Where a 15 kV cable's own screen is cut back, the field has to be spread by a conductive piece, bonded inside a soft insulating sleeve that a fitter pushes on by hand with grease. From the sleeve's outer end, z = 0, the core enters toward +z, is 26 to 30 mm over its insulation, and has its screen cut somewhere between z = 23 and 31; the sleeve sits in a 41 mm bore, whose wall is earthed and conductive up to z = 25 and insulating beyond. The connector must pass a 95 kV impulse, and 20,000 pieces are needed a year.

The piece must touch the cut screen on its inside and the earthed bore on its outside. The seat on the core is therefore 24.5 mm, 1.5 mm under the smallest cable, and runs from about z = 19 to 34, so the cut lands on it at either tolerance. The outside is 41.5 mm up to z = 27, past the end of the earthed wall.

Near z = 35 the inside leaves the core on a 3 mm tangent arc into a flare of 27°. A flatter flare would leave a wedge too thin for the insulating rubber to fill. The rim at z = 44 has 1 mm radii on both edges and lies at 37.5 mm diameter, buried 2 mm deep in the sleeve.

A 32 mm skirt, 2 mm wider than the largest core, funnels the cable in. Conductive EPDM at 50 Shore A stretches by hand; it is pressed in a mould whose two pins meet short of the flare.

CAD program (FreeCAD, mm):

```python
"""Stress cone. Its skirt laps the taped cable and leads the core in; the cable's screen ends midway along its seat.

It then leaves the bore on a tangent arc, steeply enough for the insulating rubber to fill the wedge."""

import math

import FreeCAD as App
import Part
from FreeCAD import Vector

LEAD_IN = 1.5  # radius at the skirt's mouth
LIGHT_SQUEEZE = 0.5
LEG_BORE = 41
ADAPTER_D = LEG_BORE + LIGHT_SQUEEZE
ADAPTER_BORE = 24.5
SKIRT_D, SKIRT_L, ENTRY_Z, ENTRY_R = 32, 10, 18, 5
STRESS_L, STRESS_RIM_D, STRESS_RIM_R, STRESS_BAND, FLARE_Z, FLARE_R = 44, 37.5, 1, 27, 35, 3


def outline(*corners):
    """A closed section; a corner's third number is its radius."""
    points = [Vector(corner[0], 0, corner[1]) for corner in corners]
    runs = []
    for i, corner in enumerate(corners):
        point = points[i]
        if len(corner) == 2:
            runs.append([point])
            continue
        radius = corner[2]
        back = (points[i - 1] - point).normalize()
        ahead = (points[(i + 1) % len(points)] - point).normalize()
        inward = (back + ahead).normalize()
        half = back.getAngle(ahead) / 2
        setback = radius / math.tan(half)
        runs.append([point + back * setback,
                     point + inward * (radius / math.sin(half) - radius),
                     point + ahead * setback])

    edges = []
    for i, run in enumerate(runs):
        if len(run) == 3:
            edges.append(Part.Arc(*run).toShape())
        edges.append(Part.LineSegment(run[-1], runs[(i + 1) % len(runs)][0]).toShape())
    return Part.Face(Part.Wire(edges))


outer, rim, bore, skirt = ADAPTER_D / 2, STRESS_RIM_D / 2, ADAPTER_BORE / 2, SKIRT_D / 2
section = outline((skirt, 0, LEAD_IN), (outer, 0, 1), (outer, STRESS_BAND), (rim, STRESS_BAND, 1), (rim, STRESS_L, STRESS_RIM_R),
                  (rim - 2 * STRESS_RIM_R, STRESS_L, STRESS_RIM_R), (bore, FLARE_Z, FLARE_R), (bore, ENTRY_Z, ENTRY_R),
                  (skirt, SKIRT_L, ENTRY_R))
cone = section.revolve(Vector(0, 0, 0), Vector(0, 0, 1), 360)

result = cone
Part.show(result)
```
